In a robot vacuum the sweeping head rides up and down while the dust box stays put; an airtight link is needed between them. The head's spout is 62 x 18 mm outside, with 5 mm corners. It tilts 10 degrees one way and 2 the other, about a level axis 5 mm inside the spout's end and 5 mm above its centre, so the end's lower edge draws back by up to 2.5 mm. A fixed wall with a 65 mm wide opening, open at the top so that the head can be lowered in with its link on, faces the dust box 9.3 mm beyond the spout's end. The box pushes a foam ring, 71 x 27 mm outside and 61 x 17 mm inside, toward that wall. Suction reaches 4,000 Pa, with dust and damp dirt passing through. One per robot, 100,000 a year.

Two ends with different jobs give the shape: a sleeve that grips the moving spout and a flange that stays with the wall, joined by a fold.

The sleeve covers 7 mm of the spout and is moulded about half a millimetre undersize all round, so it holds by its own stretch. The flange is 71 x 27 mm and 1.4 mm thick, the same outline as the foam ring, and is trapped between ring and wall at its sides and bottom. Across the top the wall is open: over 65 mm the foam would push soft rubber back instead of being squeezed, and the joint could leak there. So a stainless steel frame 1 mm thick and 3 mm wide is moulded into the flange, flush with its back and its rim, to bridge the gap. A primer bonds it, and 0.4 mm of rubber covers its front. Taking 10 kPa for soft foam on a width of 5 mm, and the suction on the 4.5 mm of the fold, the frame's upper bar carries 0.07 N/mm. Resting on the wall at both ends, it bends by 0.3 mm, a quarter of the 1.3 mm by which the foam is squeezed, so the joint stays shut. The program draws the rubber, with the room that the frame fills.

Between them the rubber bulges out by 4.5 mm over a length of 6 mm. Each leg of the fold is 5.4 mm long, which leaves nearly 5 mm in reserve, almost twice what the lower edge asks. The fold points outward, so it makes no ledge in the air stream.

I choose EPDM, which stays supple in damp dirt, with walls of 1.7 mm to stand up to the suction. The slope of the fold leaves its legs only 1.7 x 3 / 5.4 = 0.94 mm thick. Across a leg 4,000 Pa makes a bending stress of 0.1 MPa and, in rubber of 4 MPa stiffness, bows it by less than 0.2 mm, so the fold stands up too. It is pressed between two jaws with the frame laid in, and the core leaves through the sleeve, which stretches by a fifth to let the fold's core pass.

CAD program (build123d, mm):

```python
"""Suction boot."""

from build123d import *

DRAFT = 0.6
SPOUT_X, SPOUT_Z, SPOUT_END = 31, (28, 46), 29
BOOT_FOLD, BOOT_FLANGE, BOOT_RIM = 4.5, (38.2, 39.6), 4.5
FRAME_W, FRAME_T = 3, 1           # stainless steel frame, moulded into the flange
CUT = Mode.SUBTRACT


def rect(x0, x1, y0, y1, r=0):
    with BuildSketch() as sketch:
        with Locations(((x0 + x1) / 2, (y0 + y1) / 2)):
            if r:
                RectangleRounded(abs(x1 - x0), abs(y1 - y0), r)
            else:
                Rectangle(abs(x1 - x0), abs(y1 - y0))
    return sketch.sketch


def tapered(sketch, start, end, draft=DRAFT, on=Plane.XY):
    """The sketch, full size at start, extruded to end and narrowing by the draft."""
    solids = extrude(sketch, end - start, dir=(0, 0, 1), mode=Mode.PRIVATE).solids()
    if draft:
        neutral = Plane((0, 0, 0), z_dir=(0, 0, 1 if end > start else -1))
        solids = [s.draft([f for f in s.faces() if abs(f.normal_at().Z) < 0.5], neutral, draft) for s in solids]
    return [s.moved(on.location * Pos(0, 0, start)) for s in solids]


def plate(sketch, start, end, mode=Mode.ADD, on=Plane.XY):
    """A straight extrusion."""
    add(tapered(sketch, start, end, 0, on), mode=mode)


def spout_face(grow=0):
    return rect(-SPOUT_X - grow, SPOUT_X + grow, SPOUT_Z[0] - grow, SPOUT_Z[1] + grow, 5 + grow)


def boot_face(grow):
    return Pos(0, -sum(SPOUT_Z) / 2) * spout_face(grow)


def boot_body(wall):
    """z runs from the spout toward the dust box, with the spout's end at z = 29. The sleeve is stretched over the spout, and the fold follows the sweeping head."""
    rows = [(SPOUT_END - 7, 0), (SPOUT_END + 0.5, 0), (SPOUT_END + 3.5, BOOT_FOLD), (SPOUT_END + 6.5, 0), (BOOT_FLANGE[1], 0)]
    return loft([Plane.XY.offset(z) * boot_face(flare + wall - 0.55) for z, flare in rows], ruled=True, mode=Mode.PRIVATE)


outer, inner = boot_body(1.7), boot_body(0)
with BuildPart() as boot:
    add(outer)
    plate(boot_face(BOOT_RIM), *BOOT_FLANGE)
    plate(boot_face(BOOT_RIM) - boot_face(BOOT_RIM - FRAME_W), BOOT_FLANGE[0], BOOT_FLANGE[0] + FRAME_T, CUT)   # the frame fills this, and bridges the wall's open top
    add(inner, mode=CUT)

result = boot.part
```
